This upright carries the pivot spindle of a long transfer arm, and a drive shaft turns inside it. Heights run from the upper face of its 14 mm foot flange.

- Below: the flange has a 100 mm bore. The stand's top plate under it has another, which must centre the upright over 8 mm.
- Above: the spindle's shim seats at 201 mm. The spindle has a 70 mm pilot, 6 mm long, and six M8 screws on a 90 mm circle.
- Inside: a 30 mm shaft runs the whole length.
- In front: from 89 mm up, a fixed table edge stands 58 mm from the axis.
- Load: 1.1 kN·m of bending and 1.3 kN sideways, both at the top.
- The spindle must stand square to the flange's underside.
- 40 a year.

At the foot the bending is 1,100 + 1,300 × 0.201 = 1,360 N·m. A tube of 110 mm with a 66 mm bore has a section modulus of 113,700 mm³, so it would see 12 MPa even there. Stiffness and room for seats decide the size, not strength.

I turn it from S355 hollow bar, which welds well and saves boring out a solid. The lowest 66 mm is 130 mm across, for a broad shoulder on the flange. Above that it steps to 110 mm, as the wider foot would run into the table; the step leaves 3 mm.

The spigot is 22 mm long: 14 through the flange and 8 into the plate. After welding, the piece stands on its faced flange while the top is faced, bored 70 mm and tapped. That makes the spindle's seat true to the flange, whatever the weld has done. The bore leaves 18 mm round the shaft.

CAD program (build123d, mm):

```python
"""Column."""

import math
from build123d import *

PITCH = {3: 0.5, 4: 0.7, 5: 0.8, 6: 1, 8: 1.25, 10: 1.5, 12: 1.75, 16: 2}
LEAD = 0.5  # lead-in chamfer of seats, spigots and shaft ends
SLIP = 0.04  # taken off a spigot or shaft that slides in its bore


def polar(r, angle):
    return r * math.cos(math.radians(angle)), r * math.sin(math.radians(angle))


def circle(d, count, start=0):
    return [polar(d / 2, start + 360 * k / count) for k in range(count)]


TOP_Z = 560
COLUMN_FLANGE_T = 14
COLUMN_PILOT, COLUMN_FOOT_D, COLUMN_D, COLUMN_BORE = 100, 130, 110, 66
COLUMN_Z, COLUMN_STEP_Z, COLUMN_TOP = TOP_Z + COLUMN_FLANGE_T, 640, 776
SPINDLE_PILOT = 70
SPINDLE_SCREWS = circle(90, 6, 30)
COLUMN_SHIM = 1
STANDING = (Align.CENTER, Align.CENTER, Align.MIN)
FACING = {"+Z": (0, 0, 0), "-Z": (180, 0, 0), "+X": (0, 90, 0), "-X": (0, -90, 0), "+Y": (-90, 0, 0), "-Y": (90, 0, 0)}


def on(face, level, points=((0, 0),)):
    """Places on a face, each with its z pointing out of the work; points give the two other coordinates."""
    k = "XYZ".index(face[1])
    return [Location((*p[:k], level, *p[k:]), FACING[face]) for p in points]


def revolved(points, mode=Mode.ADD):
    """Revolves a half section (radius, z) about z."""
    with BuildSketch(Plane.XZ, mode=Mode.PRIVATE) as half:
        Polygon(*points, align=None)
    return revolve(half.sketch, Axis.Z, mode=mode)


def turned(start, *steps, lead=LEAD):
    """A stepped round from z = start; each step is (diameter, z of its end). Outer edges are chamfered."""
    radii, points = [0, *(d / 2 for d, _ in steps), 0], []
    for z, a, b in zip([start, *(z for _, z in steps)], radii, radii[1:]):
        c = lead if abs(b - a) > lead + 0.1 else abs(b - a)
        points += [(a, z), (b - c, z), (b, z + lead)] if b > a else [(a, z - lead), (a - c, z), (b, z)]
    revolved([p for p, q in zip(points, [None, *points]) if q is None or math.dist(p, q) > 1e-6])


def sink(places, *section):
    """Cuts a round recess of the section (radius, depth) at each place."""
    tool = revolved([(0, 0), *((r, -z) for r, z in section), (0, -section[-1][1])], Mode.PRIVATE)
    with Locations(*places):
        add(tool, mode=Mode.SUBTRACT)


def bored(places, d, depth, lead=LEAD):
    """A fitted seat with its lead-in."""
    sink(places, (d / 2 + lead, 0), (d / 2, lead), (d / 2, depth))


def tapped(places, m, engaged, pitch=None):
    """A blind thread for a screw that enters so far, with the drill's run-out under it."""
    pitch = pitch or PITCH[m]
    depth = math.ceil(engaged + 1.6 * pitch)
    sink(places, (m / 2, 0), (m / 2, depth), ((m - pitch) / 2, depth), ((m - pitch) / 2, depth + math.ceil(1.6 * pitch)))


def bar(d, z0, z1, mode=Mode.ADD):
    with Locations((0, 0, z0)):
        Cylinder(d / 2, z1 - z0, align=STANDING, mode=mode)


height, spigot = COLUMN_TOP - COLUMN_SHIM - COLUMN_Z, COLUMN_FLANGE_T + 8
with BuildPart() as p:
    turned(-spigot, (COLUMN_PILOT - SLIP, 0), (COLUMN_FOOT_D, COLUMN_STEP_Z - COLUMN_Z), (COLUMN_D, height), lead=1)
    bar(COLUMN_BORE, -spigot, height, Mode.SUBTRACT)
    bored(on("+Z", height), SPINDLE_PILOT, 8)
    tapped(on("+Z", height, SPINDLE_SCREWS), 8, 13)

result = p.part
```
